- Protects pipes and cables along the rear wall of a machine bed from chips, oil and knocks.
- Datum, seen from the machine's front: the axis of a vertical duct, 60 mm wide, on the same wall. Its end is 2 mm above the wall's top edge to its right. Lengths run to the right, depths down from that edge.
- Two 10 mm oil pipes enter from the left, beyond the vertical duct, and run to 2,210 mm. Their middles are 50 and 110 mm down and 28 mm from the wall.
- There they join two 16 mm hoses, which hang in loops and follow a slide. Two 5 mm cables come in with them.
- A 12 mm motor cable rises into the duct from below at 1,550 mm.
- All cables leave upward at 0, into the vertical duct.
- Only the weight of pipes and cables.
- 60 a year.

The duct is a closed section, 170 x 55 mm with 2 mm walls and 2,240 mm long. Hollow section isn't stocked in that size, and 134 m a year is too little to have it rolled. So it is folded from 2 mm S235 sheet as two channels, 170 mm wide with 27.5 mm legs, which are welded edge to edge along the top and the underside and then drilled. The duct's open ends let the pipes in on the left and the hoses and switch cables in on the right.

It starts 30 mm left of the datum, in line with the side of the vertical duct, and its top is level with the wall's edge. At 55 mm deep, its middle lies where the pipes run.

Two holes serve the other cables: 20 mm in the underside at 1,550 mm, with room for a rubber grommet round the motor's cable, and 25 mm in the top at the datum.

Bare steel edges can chafe through the cables in two places: at the top hole, where all three turn upward, and at the right end, where the switch cables move with the slide. So the top hole gets a rubber grommet too, for a 25 mm hole in a 2 mm wall with a 19 mm bore, and the right end a push-on rubber edge strip along its top, front and underside. The grommet's flange, about 33 mm across, stands inside the vertical duct. The back lies flat on the wall and leaves no room for the strip, so the end's inner edge is rounded to 1 mm, there and all round.

Four M6 screws hold the back to the wall. Opposite each, a 13 mm hole in the front lets the 10.5 mm head and its key through.

CAD program (build123d, mm):

```python
"""Bed duct. The origin is the middle of its back, 1,090 mm right of the brief's datum and 85 mm below the wall's edge.
Seen from the machine's front, x runs to the left and y up; z points away from the wall."""

from build123d import *

PX, PY, PZ = Vector(1, 0, 0), Vector(0, 1, 0), Vector(0, 0, 1)
CUT = Mode.SUBTRACT
SHEET = 2
BED_REAR = 500
RISER_WAY = (528, 1250)
LOOP_X = 2690
CLEARANCE = {5: 5.5, 6: 6.6, 8: 9, 10: 11, 12: 13.5, 16: 17.5, 20: 22, 24: 26}


def about(middle, width):
    return middle - width / 2, middle + width / 2


def along(point, axis, x_way=None):
    """A place whose z lies along the axis and whose x points to x_way."""
    return Location(Plane(point, x_way or (PY if abs(axis.X) > 0.9 else PX), axis))


def grid(us, vs):
    return [(u, v) for u in us for v in vs]


DUCT_FACE, DUCT = along((2230, BED_REAR, 565), PY, -PX), (2240, 170, 55)
RISER_FACE = along((1140, BED_REAR, 1107), PY, -PZ)
DUCT_HOLES = grid((-1000, -330, 330, 1000), (0,))


def across(axis, at):
    """The sketch plane square to an axis. Its coordinates are the other two of x, y, z, in that order."""
    return {"x": Plane.YZ.offset(at), "y": Plane.XZ.offset(-at), "z": Plane.XY.offset(at)}[axis]


def pull(sketch, axis, span, mode):
    way = {"x": PX, "y": PY, "z": PZ}[axis]
    add(extrude(sketch, max(span) - min(span), dir=way, mode=Mode.PRIVATE), mode=mode)


def prism(axis, outline, span, r=0, mode=Mode.ADD):
    """An outline with corners of radius r, extruded over a span of the axis."""
    with BuildSketch(across(axis, min(span))) as section:
        Polygon(*outline, align=None)
        if r:
            fillet(section.vertices(), r)
    pull(section.sketch, axis, span, mode)


def block(xs, ys, zs, r=0, axis="z", mode=Mode.ADD):
    """A pad or pocket between limits; its edges along the axis have the radius r."""
    (u0, u1), (v0, v1), span = {"x": (ys, zs, xs), "y": (xs, zs, ys), "z": (xs, ys, zs)}[axis]
    prism(axis, [(u0, v0), (u1, v0), (u1, v1), (u0, v1)], span, r, mode)


def pocket(xs, ys, zs, r=0, axis="z"):
    block(xs, ys, zs, r, axis, CUT)


def boss(axis, spots, d, span, mode=Mode.ADD):
    """Round bosses at one centre or a list of them."""
    with BuildSketch(across(axis, min(span))) as section:
        with Locations(*(spots if isinstance(spots, list) else [spots])):
            Circle(d / 2)
    pull(section.sketch, axis, span, mode)


def bore(axis, spots, d, span):
    boss(axis, spots, d, span, CUT)


size = DUCT
holes = DUCT_HOLES
ways = [(DUCT_FACE.position.X - x, d, side) for x, d, side in ((LOOP_X, 20, -1), (RISER_FACE.position.X, 25, 1))]

length, width, depth = size
with BuildPart() as duct:
    block(about(0, length), about(0, width), (0, depth), 2 * SHEET, "x")
    pocket(about(0, length), about(0, width - 2 * SHEET), (SHEET, depth - SHEET), SHEET, "x")
    bore("z", holes, CLEARANCE[6], (0, SHEET))
    bore("z", holes, 13, (depth - SHEET, depth))
    for x, d, side in ways:
        bore("y", (x, RISER_WAY[0] - BED_REAR), d, (side * (width / 2 - SHEET), side * width / 2))
    # Cables move over the right end's inner edge; a rubber strip covers it, except along the back
    fillet(duct.faces().sort_by(Axis.X)[0].inner_wires()[0].edges(), 1)

result = duct.part
```
